Two Bowden sheaths and a sensor lead pass over the shoulder joint of an arm robot on their way to the elbow. This part aims them at the joint's axis. Origin: the axis, in the arm's middle plane; x down, y forward, z outward.

- The sheaths are 7 mm thick, at x −3.3 and −10.5; the 3 mm lead is at x −15.7. All run along y at z −6.8.
- They come from the rear, out of a link that swings through 84° against this part, in the y–z plane. In front, the arm swings them through 128°: from straight ahead, 98° toward +x and 30° toward −x.
- No sheath may bend tighter than 50 mm radius.
- Their end ferrules, 10 mm across, must pass through at assembly.
- The part hangs under a frame face at z 3, which spans x −36 to 32 and y −72 to −50, with M3 threads at (−30, −66) and (6, −66).
- A cover is screwed on from below with M3 at (−27, −55) and (17, −55), against a face at z −15.
- 50 a year.

A bell mouth answers part of the bending limit: where a sheath leans on its flanks, they set the bend. Its way, curved on both flanks and closed all round, is easy to print and awkward to mill, and nylon is kind to a sliding sheath. So it is printed in PA12.

- The flanks have a 47 mm radius. With half a sheath's thickness added, the sheath's centre bends to 50.5 mm. But they end after 20.8° of turn, and the arm asks for up to 98°. The rest is bent in the open, where only enough length of sheath keeps the 50 mm: hold a radius gauge to it at both ends of the swing before that length is settled.
- The throat is 19 mm wide, near the rear, and takes both sheaths and the lead side by side. Toward the joint it opens to about 29 mm.
- The way is 10.5 mm high, so a 10 mm ferrule slips through. Its flat floor and roof leave the sheaths less than 2 mm each way, so on square edges they would rub as they swing behind the part. The edges of both mouths are therefore rounded to 2 mm. That spares the sheaths' skin but sets no bend: behind the part, too, only enough length of sheath keeps the 50 mm, so hold the gauge there as well, at both ends of the link's 84°.
- The block is 60 × 22 × 18 mm and fills the space between the frame and the cover.
- Two through holes take its own screws. Two brass inserts hold the cover's, because threads in nylon wear when a cover comes off often.

The model, in CadQuery:

```python
"""Sheath fairlead. A bell mouth of nylon: it aims the elbow's sheaths at the flexion axis, and its flanks bend them no tighter than their least radius. Their ferrules pass through."""

import math

import cadquery as cq

CLEAR = {2: 2.4, 2.5: 2.9, 3: 3.4, 4: 4.5, 5: 5.5, 6: 6.6}  # ISO 273 medium
INSERT_L = {3: 4}  # brass heat-set inserts
FRAME_Y = (-72, -50)
FRAME_FOOT = 3
FAIRLEAD_X, FAIRLEAD_FOOT, FAIRLEAD_WAY, FAIRLEAD_THROAT, FAIRLEAD_FLARE = (-36, 24), -15, ((-18, 1), (-12, -1.5)), -68, 47
FAIRLEAD_SCREWS, CAP_SCREWS = [(-30, -66), (6, -66)], {-1: [(-27, -55), (17, -55)], 1: [(-5, -34), (12, -34)]}
MOUTH_EDGE = 2  # radius of the edges of both mouths, on which the sheaths rub


def block(x, y, z):
    return cq.Workplane("XY").box(x[1] - x[0], y[1] - y[0], z[1] - z[0], centered=False).translate((x[0], y[0], z[0]))


def flank(x):
    """A flank of the way: a disc round this x, cut off at both mouths, with rounded edges."""
    front, back = FRAME_Y
    a = math.sqrt(FAIRLEAD_FLARE**2 - (front - FAIRLEAD_THROAT) ** 2)
    b = math.sqrt(FAIRLEAD_FLARE**2 - (back - FAIRLEAD_THROAT) ** 2)
    return (
        cq.Workplane("XY")
        .moveTo(x - a, front)
        .lineTo(x + a, front)
        .threePointArc((x + FAIRLEAD_FLARE, FAIRLEAD_THROAT), (x + b, back))
        .lineTo(x - b, back)
        .threePointArc((x - FAIRLEAD_FLARE, FAIRLEAD_THROAT), (x - a, front))
        .close()
        .extrude(20, both=True)
        .edges("|Z")
        .fillet(MOUTH_EDGE)
    )


(left, right), (low, high) = FAIRLEAD_WAY

# the way: what flanks, floor and roof leave free
room = block((left - 8, right + 8), (FRAME_Y[0] - 4, FRAME_Y[1] + 4), (-20, 20))
for x in (left - FAIRLEAD_FLARE, right + FAIRLEAD_FLARE):
    room = room.cut(flank(x))
for z in ((low - 30, low), (high, high + 30)):  # floor and roof, with rounded edges
    room = room.cut(block((-60, 60), FRAME_Y, z).edges("|X").fillet(MOUTH_EDGE))

fairlead = block(FAIRLEAD_X, FRAME_Y, (FAIRLEAD_FOOT, FRAME_FOOT)).edges("|Z").fillet(3).cut(room)

# screw holes and insert seats, from the foot up
result = (
    fairlead.copyWorkplane(cq.Workplane("XY", origin=(0, 0, FAIRLEAD_FOOT)))
    .pushPoints(FAIRLEAD_SCREWS)
    .circle(CLEAR[3] / 2)
    .cutBlind(FRAME_FOOT - FAIRLEAD_FOOT)
    .pushPoints(CAP_SCREWS[-1])
    .circle((3 + 1) / 2)
    .cutBlind(INSERT_L[3])
    .pushPoints(CAP_SCREWS[-1])
    .circle((3 + 0.4) / 2)
    .cutBlind(INSERT_L[3] + 2)
)
```
